In a power take-off, this gear passes 187 N m from an input wheel to a larger spur gear. Stations are along its axis.

- Driven gear: 40 teeth, module 3, 20°, profile shift 0.2, face from −23.5 to 3.5, axis 94.75 mm away. It must turn 0.55 times per turn of yours.
- Input wheel: 59 mm bore, pressed on from 7 to 24, with a 6 x 6 x 16 key. It adds 1.0 kN of thrust.
- Two tapered bearing cups, 45.24 across and 12.07 wide, pressed in from the ends, inner faces at −14.46 and 12.26.
- A loose 36 mm sleeve lies between the bearings and mustn't drop more than 2 mm.

The fixed bearing cones end at −30 and 27.8. Tooth force is 5.6 kN, speed 4,550 rpm, in hot oil. We build 3,000 a year.

A ratio of 0.55 against 40 teeth asks for 22. The axes stand 1.75 mm further apart than standard gears would, so this gear gets a profile shift of 0.42. The teeth run from −26 to 7, past both sides of the driven face.

The input wheel is a separate piece, so its seat can be a plain stub of 59.07 mm. The tooth roots lie at 61 mm, just above it, and the hob runs out over the stub.

Inside, two 45.2 mm seats take the cups with a light press. The 40 mm waist between them gives each cup a shoulder and holds the loose sleeve within 2 mm of centre. Under the teeth the wall is 7.9 mm. The thinnest place is 3.4 mm, where the keyway passes over a cup seat, so the press fit does the driving and the key only backs it up.

The material is 16MnCr5, case hardened, with ground seats.

The model, in FreeCAD:

```python
"""Ratio gear."""

from math import acos, cos, degrees, pi, radians, sin, tan

import FreeCAD as App
import Part
from FreeCAD import Vector

CHEEKS = 63
PINION = dict(module=3, teeth=22, shift=0.42, backlash=0.15)
GEAR_FROM = 7
GEAR_TO = 24
PINION_END, PINION_TOP, PINION_R, STUB_R = -26, 26, 37.2, 29.5
TAPER_W = 15.49
TAPER_PLAY = 0.1
FIXED_SHIM_T = 1.5
PICKED_SHIM_T = 3.7
CONE_1, CONE_2 = FIXED_SHIM_T - CHEEKS / 2, CHEEKS / 2 - PICKED_SHIM_T
CUP_1, CUP_2, CUP_SEAT_R = CONE_1 + TAPER_W + TAPER_PLAY / 2, CONE_2 - TAPER_W - TAPER_PLAY / 2, 22.6
PINION_OUT = [
    (STUB_R + 0.035 - 0.8, PINION_TOP),
    (STUB_R + 0.035, PINION_TOP - 0.8),
    (STUB_R + 0.035, GEAR_FROM),
    (PINION_R, GEAR_FROM),
    (PINION_R, PINION_END + 0.8),
    (PINION_R - 0.8, PINION_END),
]
PINION_IN = [
    (CUP_SEAT_R + 0.5, PINION_TOP),
    (CUP_SEAT_R, PINION_TOP - 0.5),
    (CUP_SEAT_R, CUP_2),
    (20, CUP_2),
    (20, CUP_1),
    (CUP_SEAT_R, CUP_1),
    (CUP_SEAT_R, PINION_END + 0.5),
    (CUP_SEAT_R + 0.5, PINION_END),
]
KEY_L, KEY_W, KEY_H, KEY_FLOOR = 16, 6, 6, STUB_R - 3.5  # DIN 6885 A; it backs up the press fit


def polar(r, angle):
    return Vector(r * cos(radians(angle)), r * sin(radians(angle)), 0)


def toothed(*, module, teeth, shift=0, backlash=0, pressure_angle=20):
    """An involute outline with a tooth on +x."""
    pitch = module * teeth / 2
    angle = radians(pressure_angle)
    base = pitch * cos(angle)
    root, tip = pitch + (shift - 1.25) * module, pitch + (shift + 1.02) * module
    half = (pi / 2 + 2 * shift * tan(angle)) / teeth - backlash / 2 / pitch + tan(angle) - angle
    steps = [root, (root + tip) / 2, tip]
    flank = [(r, degrees(half - tan(roll := acos(min(base / r, 1))) + roll)) for r in steps]
    edges = []
    for k in range(teeth):
        a, step = 360 * k / teeth, 360 / teeth
        up, down = [polar(r, a - w) for r, w in flank], [polar(r, a + w) for r, w in flank[::-1]]
        edges += [
            Part.Arc(*up).toShape(),
            Part.Arc(up[2], polar(tip, a), down[0]).toShape(),
            Part.Arc(*down).toShape(),
            Part.Arc(down[2], polar(root, a + step / 2), polar(root, a + step - flank[0][1])).toShape(),
        ]
    return Part.Face(Part.Wire(edges))


def hobbed(gear, start, end):
    """What the hob takes from a blank."""
    blank = Part.makeCylinder(gear["module"] * (gear["teeth"] / 2 + 3), end - start)
    teeth = toothed(**gear).extrude(Vector(0, 0, end - start))
    return blank.cut(teeth).translated(Vector(0, 0, start))


key_low, key_high = GEAR_TO - KEY_L + KEY_W / 2, GEAR_TO - KEY_W / 2
k1 = Vector(KEY_FLOOR, KEY_W / 2, key_high)
k2 = Vector(KEY_FLOOR, -KEY_W / 2, key_high)
k3 = Vector(KEY_FLOOR, -KEY_W / 2, key_low)
k4 = Vector(KEY_FLOOR, KEY_W / 2, key_low)
key_outline = Part.Wire([
    Part.Arc(k1, Vector(KEY_FLOOR, 0, GEAR_TO), k2).toShape(),
    Part.LineSegment(k2, k3).toShape(),
    Part.Arc(k3, Vector(KEY_FLOOR, 0, GEAR_TO - KEY_L), k4).toShape(),
    Part.LineSegment(k4, k1).toShape(),
])
key = Part.Face(key_outline).extrude(Vector(KEY_H, 0, 0))

# +y lies in a tooth gap, which keeps the seam off the teeth
points = [Vector(0, r, z) for r, z in PINION_OUT + PINION_IN[::-1]]
profile = Part.Face(Part.makePolygon(points + points[:1]))
blank = profile.revolve(Vector(0, 0, 0), Vector(0, 0, 1), 360)

result = blank.cut(hobbed(PINION, PINION_END, GEAR_FROM)).cut(key)
Part.show(result)
```
